Two battery packs ride under a quadcopter on this tray, behind its camera gimbal. 50 a year.

Datum: hub centre, x to the craft's left, y aft; heights from the face under the packs.
- Packs: 80 x 150 x 55 mm and 1.33 kg each, side by side with a 2 mm gap, from y = -10 to 140. Lengths vary from 147 to 152. They must not slide fore or aft.
- Two 20 mm straps run under the tray and round both packs, at y = 34 and 100.
- Four hangers have inner faces at x = ±83, with M4 threads at y = -30 and 64, 10 mm down.
- The tray must shift 6 mm fore and aft to trim the craft.
- At the tray's height the gimbal sweeps up to 99 mm about (0, -125); stay clear of it at full trim.
- Hard landings reach 3 g.

At 3 g the packs press with 2 x 1.33 x 9.81 x 3 = 78 N. Their middle lies over the rear screws, so those take about 39 N each. Thin sheet will do if its edges are bent, so this is 1.5 mm 5052, which bends without cracking.

Side flanges 15 mm deep stiffen the floor and meet the hangers. Their M4 slots give the 6 mm of trim each way. Lips bent up at front and rear stand 157 mm apart, which leaves 5 to 10 mm for foam over the range of packs.

The gimbal needs room between the front screws. The floor therefore stops at the front lip, y = -15, and only two narrow horns run forward to the screws. Trimmed fully forward, the lip is at -21, about 5 mm clear of the gimbal.

The horns' floor is 8 mm wide, the height of the lips, so that 5 mm of it lies flat beyond the bend. A floor of 5 mm would leave only 2 mm flat, too little to rest on a press brake's die. At full trim the horns' tips clear the gimbal by 7 mm.

The straps come down at x = ±81, inside the tray's edge, so the edges are notched 23 mm wide there. Six windows lighten the floor.

The model, in CadQuery:

```python
"""Battery tray."""

import cadquery as cq

CLEAR = {2: 2.4, 2.5: 2.9, 3: 3.4, 4: 4.5}  # ISO 273 medium


def pair(x, y):
    return [(-x, y), (x, y)]


HANGERS = pair(92, -30) + pair(92, 64)
HANGER_FOOT_W = 18
HANGER_BOLT_Z = 272
TRAY_T, TRAY_R, TRAY_TOP, TRAY_FLANGE = 1.5, 1.5, 282, 15
TRAY_X = HANGERS[1][0] - HANGER_FOOT_W / 2
TRAY_Y, TRAY_HORN_X, TRAY_SLOT, TRAY_CORNER_R = (-44, 142), 75, 12, 5  # the horns' floor is wide enough for a press brake's die
TRAY_FRONT, LIP_X, LIP_H = -15, 72, 8  # the packs lie between two lips
TRAY_BEND = TRAY_T + TRAY_R
TRAY_WINDOWS = [(p, 50, 24, 6) for y in (9, 66, 121) for p in pair(38, y)]
TRAY_BAY = ((0, TRAY_FRONT + TRAY_BEND - 30), 2 * TRAY_HORN_X, 60, 3)  # the gimbal swings through here
STRAP_Y = (34, 100)
STRAP_W = 20
STRAP_NOTCH_X, STRAP_NOTCH_Z, STRAP_NOTCH_W = 76, -5, STRAP_W + 3


def span(x, y, z):
    """A block between two values on each axis."""
    return cq.Workplane(origin=(min(x), min(y), min(z))).box(
        abs(x[1] - x[0]), abs(y[1] - y[0]), abs(z[1] - z[0]), centered=False
    )


def flanged_tray():
    """The tray without its lips."""
    inner_x = TRAY_X - TRAY_T
    inside = span((-inner_x, inner_x), TRAY_Y, (-TRAY_FLANGE, -TRAY_T)).edges("|Y and >Z").fillet(TRAY_R)
    tray = (
        span((-TRAY_X, TRAY_X), TRAY_Y, (-TRAY_FLANGE, 0))
        .edges("|Y and >Z")
        .fillet(TRAY_BEND)
        .cut(inside)
        .edges("|X and <Z")
        .fillet(TRAY_CORNER_R)
    )
    for place, w, h, r in [TRAY_BAY, *TRAY_WINDOWS]:
        tray = tray.cut(cq.Workplane().pushPoints([place]).rect(w, h).extrude(-TRAY_T).edges("|Z").fillet(r))
    for s in (1, -1):
        for y in STRAP_Y:
            tray = tray.cut(
                span((s * STRAP_NOTCH_X, s * TRAY_X), (y - STRAP_NOTCH_W / 2, y + STRAP_NOTCH_W / 2), (STRAP_NOTCH_Z, 0))
            )
    slots = (  # the tray slides in these to set the centre of mass
        cq.Workplane("YZ", origin=(-TRAY_X, 0, 0))
        .pushPoints([(y, HANGER_BOLT_Z - TRAY_TOP) for x, y in HANGERS[::2]])
        .slot2D(TRAY_SLOT + CLEAR[4], CLEAR[4])
        .extrude(2 * TRAY_X)
    )
    return tray.cut(slots)


LIP_FEET = (TRAY_FRONT + TRAY_BEND, TRAY_Y[1])
LIP_TOP = LIP_H - TRAY_T
LIP_BACK = TRAY_Y[1] + TRAY_BEND

between_lips = (
    span((-LIP_X, LIP_X), (TRAY_FRONT + TRAY_T, LIP_BACK - TRAY_T), (0, LIP_TOP))
    .edges("|X and <Z")
    .fillet(TRAY_R)
)
lips = (
    span((-LIP_X, LIP_X), (TRAY_FRONT, LIP_BACK), (-TRAY_T, LIP_TOP))
    .edges("|X and <Z")
    .fillet(TRAY_BEND)
    .cut(between_lips)
    .cut(span((-LIP_X, LIP_X), LIP_FEET, (-TRAY_T, 0)))
)

result = flanged_tray().union(lips)
```
